Twisting a bath toy's head switches its motor, and this part, fixed inside the nose, makes and breaks the circuit of up to 0.75 A between two flat pads on the cell holder. Measured from the nose's mounting face and the common axis, that face offers two plastic studs of 1.5 mm, 9 mm up and 6 mm to each side, and support down to 6 mm up; the pads face it from 1.9 mm away, each 5.8 mm wide, centred 7.4 mm to either side and spanning heights from -9.3 to +2.7 mm. The circuit must be closed at the end of the twist and open from about 20° before it, and in a fall the holder may jump 0.7 mm towards the nose. Two ribs in the nose stop it there: they stand 1.2 mm proud of the mounting face, from 6 mm above the axis downwards and out to 4.8 mm on each side, and the part must clear them.

Since the pads turn away from the nose, a plain bridge between them can do the switching by angle. It is a forked leaf of phosphor bronze, 0.3 mm thick, stamped and nickel plated, with holes for the two studs.

Each finger is 4 mm wide and ends in a dimple 0.7 mm high. The dimples sit about 8 mm below the axis, on a 10.9 mm radius. Near the stop both rest on pads. At about 20° one comes clear of its pad: its middle is then 10.0 mm down and 4.2 mm out, beyond the pad's edges at 9.3 and 4.5 mm. With the dimples 1 mm higher, the middle would only just have reached the corner after 20°, and the 1 mm crest would keep the loop closed to about 25°, which is 5° too late.

Each dimple is pressed back by 1.2 mm over 14.5 mm, which gives 3 x 110,000 x 0.009 x 1.2 / 14.5³ = 1.2 N. A fall adds 0.7 mm, and the stress then reaches about 450 MPa, which hard strip takes without setting. The model shows the fingers free, bent to 8.4° from the base, so that the dimples reach 3.1 mm towards pads 1.9 mm away. Bent only to the 4° or so at which they sit in use, they would be pressed back by 0.1 mm and hardly touch. The fork lets each finger find its own pad if the holder sits slightly askew, and its slot, 10.8 mm wide, clears the nose's ribs by 0.6 mm on each side.

The model, in CadQuery:

```python
"""Switch leaf, free, as it is made; the pads press its fingers back by 1.2."""

import math
import cadquery as cq

HULL_R = 23.5
CELL_Y = 7.4
STRIP, BEND_R = 0.2, 0.6
STUD_HOLE = 1.6
LEAF_T, LEAF_W, LEAF_TOP, LEAF_ROOT, LEAF_TIP = 0.3, 4, 11.2, 6, -10
LEAF_ANGLE = 8.4  # free; about 4 when pressed on the pads
LEAF_SLOT, LEAF_SLOT_R, LEAF_CORNER = 6.6, 0.5, 0.8  # where the fork's slot ends, its radius, and the chamfers on the tips
DIMPLE_D, DIMPLE_H, DIMPLE_AT = 1, 0.7, 14  # from the root; so low that one leaves its pad at about 20 degrees of twist
LEAF_STUDS = ((6, 9), (-6, 9))


def across(x):
    """The plane across the axis at x; its own x and y are Y and Z."""
    return cq.Workplane("YZ", origin=(x, 0, 0))


def leaf_edge():
    """The edge of the switch leaf in X and Z, from its seat: base and fingers, with a sharp bend."""
    a = math.radians(LEAF_ANGLE)
    tip_x = LEAF_T / 2 + (LEAF_ROOT - LEAF_TIP) * math.tan(a)
    dx, dz = LEAF_T / 2 * math.cos(a), LEAF_T / 2 * math.sin(a)
    miter = LEAF_T / 2 * math.tan(a / 2)
    return [
        (0, LEAF_TOP),
        (0, LEAF_ROOT - miter),
        (tip_x - dx, LEAF_TIP - dz),
        (tip_x + dx, LEAF_TIP + dz),
        (LEAF_T, LEAF_ROOT + miter),
        (LEAF_T, LEAF_TOP),
    ]


bend_r = BEND_R / STRIP * LEAF_T  # inside the bend
leaf = (
    cq.Workplane("XZ")
    .polyline(leaf_edge())
    .close()
    .extrude(CELL_Y + LEAF_W / 2, both=True)
    .edges(cq.selectors.NearestToPointSelector((LEAF_T, 0, LEAF_ROOT)))
    .fillet(bend_r)
    .edges(cq.selectors.NearestToPointSelector((0, 0, LEAF_ROOT)))
    .fillet(bend_r + LEAF_T)
)

slot = (
    across(-1)
    .center(0, LEAF_SLOT - HULL_R / 2)
    .rect(2 * CELL_Y - LEAF_W, HULL_R)
    .extrude(4)
    .edges("|X")
    .fillet(LEAF_SLOT_R)
)
corners = (
    across(-1)
    .pushPoints([(side * CELL_Y + end * LEAF_W / 2, LEAF_TIP) for side in (1, -1) for end in (1, -1)])
    .polygon(4, 2 * LEAF_CORNER)
    .extrude(4)
)
studs = across(-1).pushPoints(LEAF_STUDS).circle(STUD_HOLE / 2).extrude(4)
leaf = leaf.cut(slot).cut(corners).cut(studs)

# the dimples
angle = math.radians(LEAF_ANGLE)
fingers = cq.Plane(
    origin=(LEAF_T / 2, 0, LEAF_ROOT),
    xDir=(math.sin(angle), 0, -math.cos(angle)),
    normal=(math.cos(angle), 0, math.sin(angle)),
)
cone = cq.Solid.makeCone(DIMPLE_D / 2 + DIMPLE_H, DIMPLE_D / 2, DIMPLE_H)


def dimples(face):
    """A cone on each finger, standing at this height from the middle of the sheet."""
    return (
        cq.Workplane(fingers)
        .pushPoints([(DIMPLE_AT, side * CELL_Y, face) for side in (1, -1)])
        .eachpoint(lambda loc: cone.moved(loc), True)
    )


leaf = leaf.union(dimples(LEAF_T / 2)).cut(dimples(-LEAF_T / 2))

result = leaf
```
